Two steppers lie on the drawer floor of a plate imager. One turns the stage's lead screw, the other a worm that raises electrical contacts. Each needs an upright mount, and both mounts are to be the same.
- Datum: the floor's upper face. The motor's axis is parallel to it, 21.5 mm above. The floor is 6 mm thick and can be drilled. It slides with only 1.5 mm free beneath it, so no screw head may stand out there.
- Motor: 42.3 mm square, pilot 22 x 2 mm, four M3 threads 4.5 mm deep on a 31 mm square.
- An 8 mm lead screw or a 16 mm worm is already on the shaft and must pass through the mount.
- At the end of its travel the stage's saddle stops against the side away from the motor, so nothing may stand out there.
- Loads: 0.42 N m about the shaft. On the screw's 8 mm lead that is up to 330 N along it, if the stage jams.
- 400 a year.

A plain block, 44 x 43 x 8 mm, stands on its edge on the floor. Half its height is 21.5 mm, which puts the motor's axis where it belongs.

The 22.1 mm bore centres the pilot and lets the 16 mm worm through. The motor's M3 screws sit in counterbores 3.5 mm deep, so their 3 mm heads are below the face on which the saddle stops. Under them 4.5 mm of metal remains, and an M3 x 8 screw engages 3.5 mm.

Two M3 threads in the foot take countersunk screws from under the floor. They are 14 mm apart, between the motor's lower screws, and end about 4 mm short of the bore.

A 330 N push tips the block with 330 x 21.5 = 7,100 N mm. The screws are 4 mm from the foot's edge, so each holds 7,100 / 4 / 2 = 890 N, under half of what M3 steel bears. The torque adds about 11 N.

It is milled from 6061, bore and counterbores in one set-up.

The part in OpenSCAD (millimetres):

```openscad
// Motor bracket, laid on its motor side: the motor's axis is the z axis, and its face is at z = 0.
// The foot, which stands on the floor, is at y = -21.5. BED and SCREW_Z are the heights of
// the floor and of the motor's axis above the bench.

$fn = 96;
eps = 0.01;

SIDES = [-1, 1];
M3 = 3;
M3_PITCH = 0.5;
M3_CLEARANCE = 3.4;
M3_HEAD = 6.5;

MOTOR_HOLES = 31;
MOTOR_PILOT = 22;
BED = 19;
SCREW_Z = BED + 21.5;
BRACKET_T = 8;
WIDTH = 44;
DEPTH = 2 * (SCREW_Z - BED);

// A centred plate with its upright edges rounded.
module block(x, y, z, radius) {
    linear_extrude(z)
        offset(r = radius)
            square([x - 2 * radius, y - 2 * radius], center = true);
}

// A thread that goes up from z = 0, with the tap drill's run-out.
module tapped(m, pitch, depth) {
    translate([0, 0, -eps]) {
        cylinder(d = m, h = depth + eps);
        cylinder(d = m - pitch, h = depth + 2 * pitch + eps);
    }
}

// A clearance hole under a screw head, with the head's seat at z = grip.
module counterbored(grip) {
    translate([0, 0, -eps])
        cylinder(d = M3_CLEARANCE, h = grip + 2 * eps);
    translate([0, 0, grip])
        cylinder(d = M3_HEAD, h = BRACKET_T - grip + eps);
}

module motor_seat() {
    translate([0, 0, -eps])
        cylinder(d = MOTOR_PILOT + 0.1, h = BRACKET_T + 2 * eps);
    for (i = SIDES, j = SIDES)
        translate([i * MOTOR_HOLES / 2, j * MOTOR_HOLES / 2, 0])
            counterbored(4.5);
}

difference() {
    block(WIDTH, DEPTH, BRACKET_T, 1);
    motor_seat();
    for (s = SIDES)
        translate([s * 7, -DEPTH / 2, BRACKET_T / 2])
            rotate([-90, 0, 0])
                tapped(M3, M3_PITCH, 7);
}
```
